Three single-core cables, 32 mm thick and carrying 630 A each, rise through the floor of a 12 kV breaker panel; this floor also ties the two side frames together and closes the plinth below the door. From the panel's centre line, its front and the frame's underside, the cables stand at −110, 0 and 110 mm, 185 mm back, in a rubber plate of 316 × 96 mm that lies on the floor; the side frames' edges are 180 mm to each side and run 848 mm back, the door starts 82 mm up, with its rear edge 0.5 mm in front of the frame, and a rear sheet lies against the plane 848 mm back. An earth-bar block with a 40 × 10 mm foot stands on the centre line, 81.5 mm back; the enclosure must keep out a 1 mm wire (IP4X), the room is damp, and 600 floors are needed a year.

The cables decide the main opening. A steel ring round a single phase would be magnetised by its 630 A and heat up, so all three cables share one slot, in which their fields largely cancel. It measures 280 × 60 mm: 14 mm clear beyond the outer cables, and 18 mm of lap for the rubber plate all round. At each end 40 mm of floor remains to the side frame.

The pan is 2 mm DC01 sheet, laser-cut and folded across its width, so one piece makes sill, floor and rear lip. It is 360 mm wide and meets the side frames edge to edge for welding. The sill rises 90 mm, and an 18 mm lip stiffens its free edge. It stands 8 mm up behind the door's edge, with 0.5 mm between them, which stops a 1 mm wire. A sill of 80 mm would end 2 mm short of the door, and the wire would pass straight through that gap. At the rear, a 25 mm lip backs the lower edge of the rear sheet. The earth-bar block is welded on before powder coating, which then protects the seams from condensation. The block's front face and its thread are masked from the powder, and greased when the earth bar is bolted on, as they earth the frame.

CAD program (build123d, mm):

```python
"""Feeder floor pan."""

from functools import cache
from math import atan2, cos, degrees, radians, sin
from build123d import *

def polar(r, angle, about=(0, 0)):
    return (about[0] + r * cos(radians(angle)), about[1] + r * sin(radians(angle)))


def heading(start, end):
    return degrees(atan2(end[1] - start[1], end[0] - start[0]))


DEPTH = 850
SHEET, WALL = 2, 2.5  # enclosure, tanks
POST, PLINTH = 30, 90  # the sill stands 8 up behind the door's lower edge
FEEDER_W = 420
CABLE_Y = 185
GLAND_OPENING = (280, 60)


def slots(length, width, spots, angle=0):
    with BuildSketch() as sketch:
        with Locations(*spots):
            SlotOverall(length, width, rotation=angle)
    return sketch.sketch


def outline(points):
    """A polygon; a third number rounds that corner."""
    corners = [p[:2] for p in points]
    if sum(a[0] * b[1] - a[1] * b[0] for a, b in zip(corners, corners[1:] + corners[:1])) < 0:
        corners.reverse()
    with BuildSketch() as sketch:
        Polygon(*corners, align=None)
        for u, v, r in (p for p in points if len(p) == 3):
            fillet(sketch.vertices().sort_by_distance((u, v, 0))[0], r)
    return sketch.sketch


def strip(points, t, r=None):
    """Section of bent sheet. The points follow the face that is outside at the first bend; r is the inside radius."""
    r = r or t
    ways = [heading(a, b) for a, b in zip(points, points[1:])]
    turns = [(b - a + 180) % 360 - 180 for a, b in zip(ways, ways[1:])]
    side = 90 if turns[0] > 0 else -90
    face, back = [points[0]], [polar(t, ways[0] + side, points[0])]
    for point, way, turn in zip(points[1:], ways, turns):
        outside = turn * side > 0
        face.append((*point, r + t * outside))
        back.append((*polar(t / cos(radians(turn / 2)), way + turn / 2 + side, point), r + t * (not outside)))
    return outline(face + [points[-1], polar(t, ways[-1] + side, points[-1])] + back[::-1])


def pad(sketch, start, end, axis="z", mode=Mode.ADD):
    """Extrudes along an axis; the sketch's u and v are the two other axes, in alphabetical order."""
    low, high = sorted((start, end))
    plane = {"x": Plane.YZ.offset(low), "y": Plane.XZ.offset(-high), "z": Plane.XY.offset(low)}[axis]
    extrude((plane * sketch).faces(), high - low, dir=plane.z_dir, mode=mode)


def cut(sketch, start, end, axis="z"):
    pad(sketch, start, end, axis, Mode.SUBTRACT)


BACK = DEPTH - SHEET


def floor_pan(width, sill, cables=False):
    half = width / 2 - POST
    with BuildPart() as piece:
        pad(strip([(18, sill), (0, sill), (0, 0), (BACK, 0), (BACK, 25)], SHEET), -half, half, "x")
        if cables:
            cut(slots(*GLAND_OPENING, [(0, CABLE_Y)]), 0, SHEET)  # no steel rings a single phase
    return piece.part


@cache
def make_feeder_floor_pan():
    return floor_pan(FEEDER_W, PLINTH, cables=True)


result = make_feeder_floor_pan()
```
